- Job: locate a sheet-metal handle between the two plates of a tool's housing, and set the distance between those plates.
- Datum: rear face of the front plate, z = 0; sizes in mm, negative to the rear.
- Front plate: bore 7.00 through a floor from z = 0 to 4, at the bottom of a recess 10 wide.
- Handle's front cheek: z = -0.4 to -2.4, bore 9.03, slips over.
- Handle's rear cheek: z = -8.6 to -10.6, bore 7.00. It must be clamped to the rear plate without play.
- Rear plate: z = -10.6 to -12.6, bore 7.00.
- Load: 2.6 kN sideways, in either direction.
- Both plates must come off from outside for service.
- Two per tool, 16,000 a year.

Clamping alone would leave the handle to friction, so the piece is both a spacer and a dowel. Its 9 mm body is 8.6 mm long between ground shoulders. The front shoulder meets the front plate, and the rear one presses the rear cheek on to the rear plate.

A spigot at each end is 7.02 mm in diameter, a 0.02 mm press fit in the 7.00 mm bores. Both are 3.7 mm long, 0.3 mm short of the outer seats, so a screw head pulls on the plate and not on the spigot. Equal ends let it go in either way round.

It is bored through for M5 screws from both sides. The ring that remains in the spigot is 19 mm², which gives 2,600 / 19 = 137 MPa in shear, and the cheek's bore sees about 190 MPa. Bolt steel 23MnB4 is cold headed, tapped and ground.

The model, in FreeCAD:

```python
"""Collar, with z = 0 midway between its shoulders: 4.3 mm behind the front plate's rear face."""

import FreeCAD as App
import Part
from FreeCAD import Vector

SHEET_T = 2
FORK = 6.2
SIDE_PLAY = 0.2
GAP = FORK + 2 * (SHEET_T + SIDE_PLAY)  # between front and rear plate
COLLAR_D = 9
SPIGOT_D = 7
SPIGOT_L = 1.7
DOWEL_PRESS = 0.02
COLLAR_SIZE = GAP - SHEET_T, SPIGOT_L + SHEET_T, SPIGOT_D + DOWEL_PRESS  # a dowel, pressed into both plates and the handle's rear cheek, which it also clamps
SCREW_D = 5


def collar_profile(length, spigot_l, spigot_d, bore=SCREW_D, stock=0):
    spigot, body, shoulder = spigot_d / 2 + stock, COLLAR_D / 2 + stock, length / 2 + stock
    end = length / 2 + spigot_l
    half = [(bore / 2, end), (spigot - 0.3, end), (spigot, end - 0.3), (spigot, shoulder), (body - 0.2, shoulder), (body, shoulder - 0.4)]
    return half + [(r, -z) for r, z in half[::-1]]


corners = [Vector(r, 0, z) for r, z in collar_profile(*COLLAR_SIZE)]

profile = Part.Face(Part.makePolygon(corners + corners[:1]))
result = profile.revolve(Vector(0, 0, 0), Vector(0, 0, 1), 360)
Part.show(result)
```
